- Hangs under each front motor of a spraying drone, where a spray head may be fitted later. If the machine tips over, the arm rests on it and the motor stays off the ground.
- Above: a flat aluminium face with four M4 threads, 6 mm deep, at (±35, ±20). The datum lies in that face, in the middle of the four threads, z up.
- Below: a closing cap, 46 × 40 mm outside and 16 mm high, whose joint lies at z = −100. Its spigot is 40.8 × 34.8 mm and 18 mm high. Two 2.9 mm tapping screws enter it along y at z = −93.
- Sides: a 13 mm hose must be able to enter from +y or −y at z = −35. Until then a plate with two 2.9 mm tapping screws 22 mm apart blanks each opening.
- Load: 300 N at the cap, half the weight of the empty aircraft.
- Chemicals, stones, washing. 8,000 a year.

This is a spacer that takes knocks, so I want a closed section with little weight: a tapered box of PA6-GF30 with 2.5 mm walls. It measures 54 × 48 mm at the top and 46 × 40 mm at the bottom, flush with the cap. The 4 mm taper on each side is ample draft. Standing on the cap, 300 N spreads over some 400 mm² of wall, under 1 MPa. When the machine tips over, the cap meets the ground askew. Even if all 300 N push sideways at its foot, 116 mm below the aluminium face, that is 35 N m on a section modulus of some 6,000 mm³, or 6 MPa.

A flange of 86 × 57 mm, 3.5 mm thick, carries the four screws outside the box, where a key reaches them from below. The same sideways push strains the joint of flange and box most. Along y, two screws hold the 35 N m at 44 mm from the far wall, so each pulls 400 N. They sit 8 mm outside the box and each bends half the flange's 57 mm, which gives the flange some 55 MPa. The box's wall takes over the same bending with only 2.5 mm, which gives some 110 MPa, and the sharp corner between them adds to it. Moist PA6-GF30 bears about 100 MPa, so as drawn the wall may crack under the flange. It must thicken outward to 4 mm at the flange, over the top 15 mm, with a 2 mm radius in the corner. The screws then sit 6.5 mm outside the box, which leaves some 45 MPa in the flange and 35 MPa in the wall. The radius raises this by about half, to 70 MPa at most, and the screw heads stay clear of it.

The last 20 mm form a seat for the cap's spigot, about 0.1 mm wider on each side. The box is open at both ends, so one core comes from above and one from below, and they meet at the end of this seat.

The hose openings are 14 mm. Behind each blanking plate two columns thicken the wall, because 2.5 mm alone would hold hardly any thread. The openings and screw holes run across the mould's pull, so they are drilled afterwards rather than formed with slides.

The model, in FreeCAD:

```python
"""Front housing. Stands where a front atomiser may be fitted, and keeps the motor off the ground."""

import FreeCAD as App
import Part
from FreeCAD import Vector

X, Y, Z = Vector(1, 0, 0), Vector(0, 1, 0), Vector(0, 0, 1)
SIDES = (1, -1)


def corners(x, y):
    return [(sx * x, sy * y) for sx in SIDES for sy in SIDES]


def oblong(width, height, radius, centre, z):
    x, y = width / 2 - radius, height / 2 - radius
    points = [Vector(centre[0] + sx * x, centre[1] + sy * y, z) for sx, sy in ((1, 1), (-1, 1), (-1, -1), (1, -1))]
    if not radius:
        return Part.makePolygon(points + points[:1])
    arcs = [Part.makeCircle(radius, p, Z, 90 * i, 90 * i + 90) for i, p in enumerate(points)]
    edges = []
    for i, arc in enumerate(arcs):
        edges += [Part.makeLine(arcs[i - 1].Vertexes[-1].Point, arc.Vertexes[0].Point), arc]
    return Part.Wire(edges)


def tub(width, height, radius, start, end, inset, centre=(0, 0)):
    """A rounded rectangle that is drawn in by inset on every side between two heights."""
    sections = [
        oblong(width, height, radius, centre, start),
        oblong(width - 2 * inset, height - 2 * inset, radius and max(radius - inset, 0.3), centre, end),
    ]
    return Part.makeLoft(sections, True, True)


HANGER_SCREWS = corners(35, 20)
HANGER_W = 86
HANGER_D = 57
HANGER_T = 3.5
STUB_W, STUB_D, STUB_L, STUB_TAPER, STUB_SCREW = 54, 48, 100, 4, -93
COVER_SCREWS = (-11, 11)
STUB_COVER = -35
SHELL = 2.5  # wall of the moulded fittings


def cover_seats(x, y, z, lean):
    """Places of two side covers, on opposite walls that lean outward."""
    return [(Vector(x, side * y, z), Vector(0, side, -lean)) for side in SIDES]


def cover_holes(seats, *more):
    return [
        Part.makeCylinder(d / 2, depth, at + X * x, normal * -1)
        for at, normal in seats
        for x, d, depth in [*((x, 2.3, 9) for x in COVER_SCREWS), *more]
    ]


STUB_COVERS = cover_seats(0, STUB_D / 2 + STUB_TAPER * STUB_COVER / STUB_L, STUB_COVER, STUB_TAPER / STUB_L)
STUB_FACE = STUB_D / 2 + STUB_TAPER * STUB_SCREW / STUB_L
STUB_HOLES = [
    Part.makeCylinder(3.2 / 2, 4, Vector(0, side * (STUB_FACE + 0.5), STUB_SCREW), Y * -side) for side in SIDES
] + cover_holes(STUB_COVERS, (0, 14, SHELL + 1))
STUB_THROAT = -0.8 * STUB_L  # the cap's seat ends here

mouth = STUB_TAPER + SHELL
housing = tub(HANGER_W, HANGER_D, 6, 0, -HANGER_T, 0.1)
housing = housing.fuse(tub(STUB_W, STUB_D, 12, 0, -STUB_L, STUB_TAPER)).removeSplitter()

cavity = tub(STUB_W - 2 * SHELL, STUB_D - 2 * SHELL, 12 - SHELL, 0, STUB_THROAT, -STUB_TAPER * STUB_THROAT / STUB_L)
for at in corners(COVER_SCREWS[1], STUB_D / 2 - SHELL):
    cavity = cavity.cut(tub(6.4, 12, 0, STUB_THROAT, STUB_COVER + 6, 0.5, at))
housing = housing.cut(cavity)
housing = housing.cut(tub(STUB_W - 2 * mouth, STUB_D - 2 * mouth, 12 - mouth, -STUB_L, STUB_THROAT, 0.2))

hanger_holes = [Part.makeCylinder(4.5 / 2, HANGER_T, Vector(x, y, 0), Z * -1) for x, y in HANGER_SCREWS]
for hole in hanger_holes + STUB_HOLES:
    housing = housing.cut(hole)

result = housing.removeSplitter()
Part.show(result)
```
